The rear wing of a solar toy car holds its panel above the stern. Positions are from the midplane, bow and ground, in mm.

- Panel: 60 x 60, 2 thick at the edge, 10 g. Two 1 mm leads leave its underside 2.5 either side of the middle and 10.5 behind it.
- The leads' plug, 5.8 x 4.5 in section, must pass through to a socket at the stern.
- Deck slots: at x = ±15, y = 131.5, each 2.9 x 13.1 under a lead-in at z = 37.8, narrowing to 2.74 x 12.94 at z = 30, where they open into the hull.
- A canopy 47 high ends at y = 96.
- Stay within 120 wide, y = 180 and z = 65.
- A child fits panel and wing by hand. The car, up to 110 g, may be lifted by the wing.
- Release from inside the hull is acceptable.
- The tool opens straight, without side cores. 100,000 needed yearly.

Snap fits by hand call for a plastic that springs, so the wing is one ABS moulding: a 105 x 63 mm tray, tilted 6°, on two blades.

The panel lies on ribs between two side tabs, under a hook at front and rear. With the panel centred, each lip covers about 0.6 mm of it. The rim is notched beside the hooks to let them bend. A window behind the middle passes the plug, and a slotted rib wedges the leads.

Each tenon has two stiff tongues that locate it in the slot with 0.1 mm of play, and a spring finger between them. The finger is 8.1 mm long and 1.1 mm thick all along, since the opening above the barb also trims its outer face. It bends 0.55 mm on the way in, a strain of about 1.5 x 1.1 x 0.55/8.1² = 1.4%. Its square barb then catches under the slot. Lifting 110 g straight up puts only about 1.1 N on the two barbs; a lift by one edge loads them more. Openings above the barbs and below the hooks let a straight tool form both.

The part in FreeCAD (millimetres):

```python
"""Wing. Origin in the middle of the panel's seat. Its walls stand upright, as the blades do."""

import FreeCAD as App
import Part
from FreeCAD import Vector
import math

wall = 1.1
draft = 0.6
shut_draft = 3
lead_in = 0.3
wing_span, wing_chord, wing_corner = 105, 63, 3
wing_y, wing_z, wing_tilt = 132, 49.7, 6  # the middle of the panel's seat
rim_height, rim_width, tip_ramp = 3.4, 1.6, 2.5
blade_x, blade_y, blade_size = 15, 131.5, (2.8, 16)
tenon_length = 13
tenon_end_z = 28
finger_width, finger_slit, finger_barb = 4.6, 1.5, 0.6
collar_z = 37.8
sleeve_z = 30
barb_room = 0.3  # between a barb and its sleeve's end when the wing is home
catch_z = sleeve_z - barb_room
finger_face = blade_size[0] / 2 - (collar_z - catch_z) * math.tan(math.radians(draft))
spar_pitch = 13  # of the two ribs that run across the blades
hook_width, hook_notch, hook_reach, hook_lip, hook_head = 7, 2.5, 0.6, 5, 1.4
tab_length, tab_height = 9, 2
windows = [(0, 21.5, 24, 9), (0, -18, 24, 16), *[(x, y, 8, 16) for x in (-23.5, 23.5) for y in (-18, 18)]]
panel_side = 60
panel_play = 0.2
panel_edge = 2
lip_z = panel_edge + 0.2
pad_x = 2.5
wing_fork_y = 15  # a fork wedges each lead behind its pad
fork_widths = (0.7, 1.3)  # at the foot and the mouth of a slot that wedges a lead
sides = (1, -1)


def slope(angle):
    return math.tan(math.radians(angle))


def level(height):
    """A level plane at a height."""
    return App.Placement(Vector(0, 0, height), App.Rotation())


def tray(height):
    """The wing's tilted plane, height above the panel's seat."""
    return App.Placement(Vector(0, 0, height), App.Rotation(Vector(1, 0, 0), -wing_tilt))


def rectangle(plane, x, y, width, length):
    """The corners of a rectangle about (x, y) on a plane."""
    corners = ((-1, -1), (1, -1), (1, 1), (-1, 1))
    return [plane.multVec(Vector(x + i * width / 2, y + j * length / 2, 0)) for i, j in corners]


def rounded_rectangle(plane, x, y, width, length, radius):
    """The wire of a rectangle with round corners about (x, y) on a plane."""
    arcs = []
    for start, i, j in ((0, 1, 1), (90, -1, 1), (180, -1, -1), (270, 1, -1)):
        cx, cy = x + i * (width / 2 - radius), y + j * (length / 2 - radius)
        angles = [math.radians(start + turn) for turn in (0, 45, 90)]
        arcs.append([plane.multVec(Vector(cx + radius * math.cos(a), cy + radius * math.sin(a), 0)) for a in angles])
    edges = []
    for arc, following in zip(arcs, arcs[1:] + arcs[:1]):
        edges.append(Part.Arc(*arc).toShape())
        edges.append(Part.LineSegment(arc[2], following[0]).toShape())
    return Part.Wire(edges)


def flat_loft(*sections):
    """A solid with flat sides through polygons, each a list of its corners."""
    outlines = [sections[0], sections[-1]]
    for low, high in zip(sections, sections[1:]):
        for i in range(len(low)):
            outlines.append([low[i - 1], low[i], high[i], high[i - 1]])
    faces = [Part.Face(Part.makePolygon(points + points[:1])) for points in outlines]
    return Part.makeSolid(Part.makeShell(faces))


def tip_groove(side):
    """Cores out the ramp at a wing tip from below."""
    outer = wing_span / 2 - wall - 0.1
    return flat_loft(*[
        rectangle(tray(height), side * (outer - less - width / 2), 0, width, wing_chord - 2 * (wing_corner + less))
        for height, width, less in ((-rim_height - 0.5, 2.6, 0), (-1.7, 0.5, 0.1))
    ])


def hook_face(side):
    """How far a hook's inner face stands from the middle; the rear one clears the tilted panel's top edge."""
    return panel_side / 2 + panel_play + (panel_edge * slope(wing_tilt) if side > 0 else 0)


def hook_window(side):
    """The opening under a hook's lip, through which the mould forms the lip."""
    return flat_loft(*[
        rectangle(tray(height), 0, side * (hook_face(side) - 1), hook_lip + 0.4 + 2 * grow, 2 + 2 * grow)
        for height, grow in ((-rim_height - 1, 0.1), (lip_z, 0))
    ])


def blade_place(side):
    """Where a blade stands in the wing. It is drawn at the car's heights, with X outboard."""
    return App.Placement(
        Vector(side * blade_x, blade_y - wing_y, -wing_z), App.Rotation(Vector(0, 0, 1), 90 - side * 90)
    )


def barb_window():
    """The opening over a finger's barb, through which the mould forms its square face."""
    sections = []
    for rise in (0, wing_z + 1 - catch_z):
        inner, spread = finger_face - rise * slope(draft), rise * slope(shut_draft)
        width = finger_face + 2 + spread - inner
        sections.append(
            rectangle(level(catch_z + rise), inner + width / 2, 0, width, finger_width + 0.2 + 2 * spread)
        )
    return flat_loft(*sections)


def blade():
    """A strut with a shoulder. Its tenon is two stiff tongues that locate it in the slot, and a spring finger between them."""
    neck_z = tenon_end_z + 2 * lead_in

    height = wing_z - collar_z
    radius, grow = blade_size[0] / 2, height * slope(draft)
    straight = blade_size[1] - blade_size[0]
    strut = flat_loft(
        rectangle(level(collar_z), 0, 0, 2 * radius, straight),
        rectangle(level(wing_z), 0, 0, 2 * (radius + grow), straight),
    )
    nose = Part.makeCone(radius, radius + grow, height, Vector(0, straight / 2, collar_z), Vector(0, 0, 1), 180)
    tail = nose.rotated(Vector(0, 0, 0), Vector(0, 0, 1), 180)

    sections = []
    for z, point in ((collar_z, 0), (neck_z, 0), (tenon_end_z, lead_in)):
        less = 2 * ((collar_z - z) * slope(draft) + point)
        sections.append(rectangle(level(z), 0, 0, blade_size[0] - less, tenon_length - less))
    tenon = flat_loft(*sections)

    root, crest = finger_face - lead_in - 0.1, finger_face + finger_barb
    profile = ((root, tenon_end_z), (crest, catch_z - lead_in), (crest, catch_z), (root, catch_z))
    half = (finger_width + finger_slit) / 2
    barb = flat_loft(*[[Vector(x, y, z) for x, z in profile] for y in (-half, half)])

    # A slit on each side of the finger, and room behind it
    sections = []
    for z in (tenon_end_z, collar_z):
        less = (z - catch_z) * slope(draft)
        side_x, back_x = blade_size[0], finger_face - wall - less
        outer, inner = finger_width / 2 + finger_slit - less, finger_width / 2 + less
        sections.append([
            Vector(-side_x, -outer, z),
            Vector(side_x, -outer, z),
            Vector(side_x, -inner, z),
            Vector(back_x, -inner, z),
            Vector(back_x, inner, z),
            Vector(side_x, inner, z),
            Vector(side_x, outer, z),
            Vector(-side_x, outer, z),
        ])
    return strut.fuse([nose, tail, tenon, barb]).removeSplitter().cut(flat_loft(*sections))


floor = wall - rim_height
seat = panel_side / 2 + panel_play

wing = Part.makeLoft([
    rounded_rectangle(tray(height), 0, 0, wing_span - less, wing_chord - less, wing_corner - less / 2)
    for height, less in ((-rim_height, 0), (0, 0.2))
], True)
to_seat = tray(0).inverse()
top_edges = [e for e in wing.Edges if all(abs(to_seat.multVec(v.Point).z) < 1e-4 for v in e.Vertexes)]
wing = wing.makeFillet(0.5, top_edges)
pocket = Part.makeLoft([
    rounded_rectangle(
        tray(height), 0, 0, wing_span - 2 * (rim_width + ramp), wing_chord - 2 * rim_width, wing_corner - rim_width
    )
    for height, ramp in ((floor, tip_ramp), (0, 0))
], True)
wing = wing.cut(pocket)
wing = wing.cut([tip_groove(side) for side in sides])

# Four ribs carry the panel, at its sides and over the blades; two spars run across them, and a fork holds the leads
ribs = [(side * x, 0, wall, wing_chord - rim_width) for x in (seat - wall / 2, blade_x) for side in sides]
ribs += [(0, blade_y - wing_y + side * spar_pitch / 2, 2 * seat - wall, wall) for side in sides]
ribs.append((0, wing_fork_y, 4 * pad_x, wall))
wing = wing.fuse([flat_loft(rectangle(tray(floor), *rib), rectangle(tray(0), *rib)) for rib in ribs])
wing = wing.removeSplitter()
wing = wing.cut([
    flat_loft(*[
        rectangle(tray(height), side * pad_x, wing_fork_y, width, 2 * wall)
        for height, width in zip((floor, 0), fork_widths)
    ])
    for side in sides
])

# Two tabs locate the panel's sides
wing = wing.fuse([
    flat_loft(*[
        rectangle(tray(height), side * (seat + 0.65), 0, thickness, tab_length + thickness - 1)
        for height, thickness in ((floor, 1.3), (tab_height, 1))
    ])
    for side in sides
])

# The rim is notched beside the hooks, so that they spring
wing = wing.cut([
    flat_loft(*[
        rectangle(tray(height), 0, side * wing_chord / 2, hook_width + 2 * hook_notch, 6)
        for height in (floor, floor + rim_height)
    ])
    for side in sides
])
hooks = []
for side in sides:
    face = hook_face(side)
    hooks.append(flat_loft(*[
        rectangle(tray(height), 0, side * (face + wall / 2), width, wall + grow)
        for height, width, grow in (
            (-rim_height, hook_width + 0.3, 0.15),
            (lip_z, hook_width, 0.03),
            (lip_z + hook_head, hook_lip + 0.4, 0),
        )
    ]))
    reach = hook_reach + hook_face(-side) - panel_side / 2
    hooks.append(flat_loft(*[
        rectangle(tray(height), 0, side * (face + (wall / 2 - overhang) / 2), hook_lip, overhang + wall / 2)
        for height, overhang in ((lip_z, reach), (lip_z + 0.4, reach), (lip_z + hook_head, 0))
    ]))
wing = wing.fuse(hooks).removeSplitter()
wing = wing.cut([hook_window(side) for side in sides])

# The openings under the panel
wing = wing.cut([
    Part.Face(rounded_rectangle(tray(-rim_height), x, y, width, length, wing_corner)).extrude(Vector(0, 0, wall))
    for x, y, width, length in windows
])

strut = blade()
above = Part.makeBox(80, 60, 40, Vector(-40, -30, 0))
above = above.transformed(tray(floor - wall / 2).toMatrix())
wing = wing.fuse([strut.transformed(blade_place(side).toMatrix()).cut(above) for side in sides])
wing = wing.cut([barb_window().transformed(blade_place(side).toMatrix()) for side in sides])

result = wing.removeSplitter()
Part.show(result)
```
